Two free-running rear wheels carry the back of a 640 kg ride-on cleaning machine. Design the fixed axle that joins them. All distances are from the machine's centre plane, and both sides are alike.

- Two upright chassis plates hold the axle, each between 262 and 270 mm out.
- Each wheel runs on two 6205 ball bearings (25 × 52 × 15 mm) with a 20 mm spacer between their inner rings. This stack begins at 312 mm and ends at 362 mm.
- An M10 × 20 bolt with a 2.5 mm washer closes the stack from outside.
- The tyre's centre is 337 mm out. It carries 1.9 kN at rest; allow three times that over floor joints.
- The floor is wet, with detergent.
- Yearly need: 300.

Three times 1.9 kN is 5.7 kN at each tyre. The bending is greatest where the axle leaves the upright, 67 mm inboard of the tyre's centre: 5,700 × 67 = 382 Nm. A 30 mm bar has a section modulus of 2,651 mm³, so the stress is 144 MPa. S355 leaves room for the welds to the uprights. Powder coating between the journals keeps the wet off.

The bar stays at 30 mm between the wheels, and only its ends are turned, to 25 mm from 312 to 361.5 mm. The step gives the inner ring a 2.5 mm shoulder to sit against. At that shoulder the lever is 25 mm, which makes 93 MPa.

Each journal is 49.5 mm long, 0.5 mm shorter than the two bearings and their spacer. Each bearing may be 0.12 mm under its nominal width, so on a 50 mm journal the washer could land on the axle's end and leave the inner rings up to 0.24 mm loose. With the shorter journal, the narrowest bearings still leave 0.26 mm between washer and axle, so the washer clamps the rings. A 0.8 mm chamfer starts the bearings.

Each end is drilled 28 mm deep and threaded M10 for 21 mm. The bolt reaches 17.5 mm in past its washer, 17 mm of it inside the axle, so it cannot bottom.

CAD program (OpenSCAD, mm):

```openscad
// Axle.

$fn = 96;

eps = 0.01;
sides = [-1, 1];  // the driver's left and right
axle_d = 30;
journal = [312, 362];  // from end to end of the bearing stack
clamp_gap = 0.5;  // the axle ends short of the stack, so that the washer clamps the inner rings
axle_tap = [21, 28];
bearing = [25, 52, 15];

shoulder = journal[0];
end = journal[1] - clamp_gap;
r = bearing[0] / 2;
thread_end = end - axle_tap[0];
floor_z = end - axle_tap[1];
chamfer = 0.8;

module shaft() {
    rotate_extrude()
        polygon([
            [0, -end], [r - chamfer, -end], [r, chamfer - end],
            [r, -shoulder], [axle_d / 2, -shoulder],
            [axle_d / 2, shoulder], [r, shoulder],
            [r, end - chamfer], [r - chamfer, end], [0, end]
        ]);
}

module tapped_hole() {
    rotate_extrude()
        polygon([
            [0, floor_z - 2.5], [4.25, floor_z], [4.25, thread_end],
            [5, thread_end], [5, end + eps], [0, end + eps]
        ]);
}

difference() {
    shaft();
    for (s = sides)
        rotate([90 - 90 * s, 0, 0])
            tapped_hole();  // M10
}
```
